- The chassis that robot arms pretend to work on in a demonstration. Tools hover over it and don't touch it.
- It should look like the housing of a piece of electronic equipment, with an opened-up front toward the visitors.
- It stands on a flat plate, located by four 5 mm pins at x ±162, y ±126 from its middle. They stand 9.65 mm high and must end up inside it.
- It has to lift off by hand.
- Largest outside size: 370 x 300 x 120 mm.
- Ten a year. Indoor air and many hands.

Real housings of this kind are bent sheet, and that is also the cheapest way to make ten. One laser-cut blank gives the top and four walls, which are bent down on the brake. The underside stays open, so the box drops over the pins.

The pins set the inside: 330.2 x 258.2 mm, which leaves 0.6 mm beside each pin. That locates the chassis and still lets it lift off. Outside it is 332 x 260 mm, and 106 mm high.

Nothing loads it, so 0.91 mm sheet is enough, and it weighs about 1.5 kg. The walls end 2 mm short of the inside corners and aren't welded.

Three slots and twelve round holes in the front wall are cut with the blank. Galvanised DX51D with powder coating stands up to handling. All cut edges, those of the openings too, are broken 0.3 mm by hand before coating. The eight lower corners of the walls have a 2 mm radius, cut with the blank, since square ones could scratch a hand that lifts the box.

CAD program (CadQuery, mm):

```python
"""Workpiece. The top's inner face lies on z = 0; the walls hang toward -z."""

import cadquery as cq

width, depth, height, sheet, bend, corner = 332, 260, 106, 0.91, 1, 2


def bent_strip(span, y0, y1):
    """Sheet bent down at both ends, span wide over its outer faces, from y0 to y1."""
    low = sheet - height
    outer = (
        cq.Workplane("XY", origin=(0, (y0 + y1) / 2, low))
        .box(span, y1 - y0, height, centered=(True, True, False))
        .edges("|Y and >Z")
        .fillet(bend + sheet)
    )
    inner = (
        cq.Workplane("XY", origin=(0, (y0 + y1) / 2, low - 1))
        .box(span - 2 * sheet, y1 - y0 + 2, 1 - low, centered=(True, True, False))
        .edges("|Y and >Z")
        .fillet(bend)
    )
    return outer.cut(inner)


def chassis_openings():
    """Windows and holes of the front wall: x from its middle, y from the top down."""
    slots = [(-134, -22, -42, -7, 6), (-135, -96, -53, -84, 2), (-19, -78, -7, -26, 5)]
    return slots, [
        (-153, -13, 4), (-153, -50, 6), (120, -50, 11), (150, -50, 6),
        (150, -16, 4), (150, -86, 4), (-1, -84, 4), (-1, -97, 4),
        (138, -97, 4), (-160, -94, 4), (-153, -84, 4), (-142, -96, 4),
    ]


x, y = width / 2 - sheet, depth / 2 - sheet
slots, rounds = chassis_openings()

part = bent_strip(width, bend + 1 - y, y - bend - 1).union(
    bent_strip(depth, bend + 1 - x, x - bend - 1).rotate((0, 0, 0), (0, 0, 1), 90)
)

for x0, z0, x1, z1, r in slots:
    part = part.cut(
        cq.Workplane("XZ", origin=(0, 1 - y, 0))
        .moveTo((x0 + x1) / 2, (z0 + z1) / 2)
        .rect(x1 - x0, z1 - z0)
        .extrude(4)
        .edges("|Y")
        .fillet(r)
    )
for u, v, d in rounds:
    part = part.cut(
        cq.Workplane("XZ", origin=(0, 1 - y, 0)).moveTo(u, v).circle(d / 2).extrude(4)
    )

# the walls' lower corners, where hands lift it; all cut edges are broken 0.3 by hand
part = part.edges("<Z").filter(lambda e: e.Length() < 2 * sheet).fillet(corner)

result = part
```
